- Holds a drone's video transmitter on edge in the nose, and steadies the two plates that carry the pilot's camera.
- Datum: floor, below the transmitter's centre; y toward the tail.
- Transmitter: 14.4 mm wide, 44 long, 37.8 high, 37 g. It gives off 7 W through grooved sides, and is held by tape underneath.
- Camera plates: inner faces at x = ±10, parallel. Each is held by an M3 screw from outside at y = −34, 4 mm up. They must stay exactly 20 mm apart there.
- Floor: M3 screws from below at y = −14 and 9, reaching 3 mm in.
- The camera's lead passes forward over the part.
- Motor vibration; 100 a year.

Two jobs meet here: a tray for the transmitter and a spacer between the camera plates.

The tray's pocket is 15 × 44.6 mm, 0.3 mm loose all round. Its side walls are 12 mm high and 32 mm long, so most of the grooved sides stay open to the air. At the ends only a lip of 1.5 mm remains.

A low toe runs forward to a block 8 mm high and 20 mm wide. Only this block touches the camera plates and sets their distance. The rest is 19.4 mm wide and stays clear. The toe is 4.8 mm high, so the camera's lead can pass above it.

Screws in plain nylon would wear its threads, so there are 4 mm holes for melted-in M3 inserts: two from below through the 4.8 mm base, and one 6 mm deep in each side of the block.

It is printed in PA12, without tooling.

The model, in CadQuery:

```python
"""Video cradle."""

import cadquery as cq

INSERT_D, INSERT_DEEP = 4, 6  # for M3 x 4 heat-set inserts
CAMERA_W = 20
VIDEO_SIZE = (14.4, 44, 37.8)
VIDEO_Y = -61
CRADLE_BASE = 4.8
CRADLE_SCREWS = (-75, -52)
CHEEK_SCREW_Y, CHEEK_BLOCK = -95, 8  # the cheeks are the two camera plates, screwed to the block on the cradle's toe
BOTTOM = (True, True, False)

# Holds the transmitter on edge; the block on its toe spaces the camera plates
width, length, _ = VIDEO_SIZE
cradle = (
    cq.Workplane("XY")
    .box(CAMERA_W - 0.6, length + 3.6, CRADLE_BASE + 1.5, centered=BOTTOM)
    .union(cq.Workplane("XY").box(CAMERA_W - 0.6, length - 12, CRADLE_BASE + 12, centered=BOTTOM))
    .cut(cq.Workplane("XY", origin=(0, 0, CRADLE_BASE)).box(width + 0.6, length + 0.6, 12, centered=BOTTOM))
    .edges("|Y and >Z")
    .chamfer(0.6)
)

toe = cq.Workplane("XY", origin=(0, CHEEK_SCREW_Y - CHEEK_BLOCK / 2 - VIDEO_Y, 0))
cradle = cradle.union(
    toe.box(CAMERA_W - 0.6, VIDEO_Y - CHEEK_SCREW_Y, CRADLE_BASE, centered=(True, False, False), combine=False)
).union(
    toe.box(CAMERA_W, CHEEK_BLOCK, CHEEK_BLOCK, centered=(True, False, False), combine=False)
)

for i in (-1, 1):
    cheek_hole = (
        cq.Workplane("YZ", origin=(i * CAMERA_W / 2, CHEEK_SCREW_Y - VIDEO_Y, CHEEK_BLOCK / 2))
        .circle(INSERT_D / 2)
        .extrude(-i * INSERT_DEEP)
    )
    cradle = cradle.cut(cheek_hole)

screw_holes = (
    cq.Workplane("XY")
    .pushPoints([(0, y - VIDEO_Y) for y in CRADLE_SCREWS])
    .circle(INSERT_D / 2)
    .extrude(CRADLE_BASE + 1)
)

result = cradle.cut(screw_holes)
```
